Grippers bolt to this part, the last one of a robot arm. The tool face follows ISO 9409-1-40-4-M6: 50 mm register, 25 mm recess, four M6 on a 40 mm circle, 6 mm dowel hole on the same circle.

Count backward from the tool face. The spindle's 23.98 mm end reaches from 25 up to 17 mm. It has four M4 threads at 8 mm radius (60°, 120°, 240°, 300°) and two 4 mm dowels at 0° and 180°, same radius, 5 mm proud. At 24 mm lies the bearing's inner ring, 30 mm bore, which this part must clamp. A 33 mm lip seal runs at 13 to 17 mm, in a fixed holder that ends at 13 mm.

Torque 20 Nm peak, tipping 30 Nm. Spray. 400 a year.

Gripper changes and a seal's lip both wear this part, so it is turned from heat-treated 42CrMo4. Its 30 HRC or so are too soft for a lip in spray, so the seal track is induction-hardened to 55 HRC. Seal track and spindle seat are ground.

A 12 mm rim carries the tool face. It ends 1 mm before the seal's holder. If the threads ran right through it, a gripper's screw that reaches 13 mm in would strike the seal and its holder, so the M6 holes are blind: 7 mm of thread, 3 mm of run-out and the drill's 1.5 mm point leave 0.5 mm of the rim. That is thread enough, as a standard M6 nut is only 5.2 mm high. A screw that is too long jams at the thread's end and leaves the gripper loose, so the robot's manual must ask for 6 to 7 mm of depth. Behind it, a 33 mm collar serves as seal track and presses on the bearing's inner ring.

The spindle's seat is 7.5 mm deep and its end reaches only 7 mm in. The 0.5 mm gap makes sure that the screws clamp the ring, not the spindle's end.

Between seat and recess stands a 6.5 mm web. The screw heads sit in the 10 mm deep recess and leave 6 mm for the tool's spigot. Two dowels take the torque, 20 / 0.016 = 1,250 N each. They reach 4.5 mm into the web and press on it with 69 MPa. One hole is round, the other a radial slot, so the dowels' distance may vary.

CAD program (CadQuery, mm):

```python
"""Tool flange."""

import math
import cadquery as cq

PITCH = {6: 1.0}
EDGE = 0.5  # lead-in of seats and shaft ends
SLOT_PLAY = 1  # the room at each end of a dowel's slot


def polar(radius, angle):
    return radius * math.cos(math.radians(angle)), radius * math.sin(math.radians(angle))


def ring(count, circle, first=0):
    return [polar(circle / 2, first + k * 360 / count) for k in range(count)]


FLANGE_SEAL = (33, 42, 4)
SPINDLE_SCREWS, SPINDLE_DOWELS = [polar(8, a) for a in (60, 120, 240, 300)], ring(2, 16)
TOOL_FLOOR, TOOL_WEB = -10, 6.5

# Half section as (radius, z) points, with a chamfer on each edge that stands out
spigot, rim, bore, recess = FLANGE_SEAL[0] / 2, 50 / 2, 24 / 2, 25 / 2
profile = [
    (0, TOOL_FLOOR - TOOL_WEB),
    (bore, TOOL_FLOOR - TOOL_WEB),
    (bore, -24 + EDGE),
    (bore + EDGE, -24),
    (spigot - EDGE, -24),
    (spigot, -24 + EDGE),
    (spigot, -12),
    (rim - EDGE, -12),
    (rim, -12 + EDGE),
    (rim, -EDGE),
    (rim - EDGE, 0),
    (recess + EDGE, 0),
    (recess, -EDGE),
    (recess, TOOL_FLOOR),
    (0, TOOL_FLOOR),
]
piece = cq.Workplane("XZ").polyline(profile).close().revolve(360, (0, 0), (0, 1))

# The gripper's M6 holes are blind, so that no screw reaches the seal behind the rim; the drill's point, 1.5 deep, is not drawn
top = cq.Workplane("XY")
piece = (
    piece.copyWorkplane(top)
    .pushPoints(ring(4, 40, 45))
    .hole(6 - PITCH[6], 7 + 3 * PITCH[6])
    .copyWorkplane(top)
    .pushPoints([*ring(4, 40, 45), (0, 20)])
    .hole(6, 7)
)

# The first dowel's hole is reamed. The second's is a slot that points at the first, so it clocks the piece and leaves their distance free.
floor = cq.Workplane("XY", origin=(0, 0, TOOL_FLOOR))
piece = (
    piece.copyWorkplane(floor)
    .pushPoints(SPINDLE_DOWELS[:1])
    .hole(4, TOOL_WEB)
    .copyWorkplane(floor)
    .pushPoints(SPINDLE_DOWELS[1:])
    .slot2D(4 + 2 * SLOT_PLAY, 4)
    .cutBlind(-TOOL_WEB)
    .copyWorkplane(floor)
    .pushPoints(SPINDLE_SCREWS)
    .hole(4.5, TOOL_WEB)
)

result = piece
```
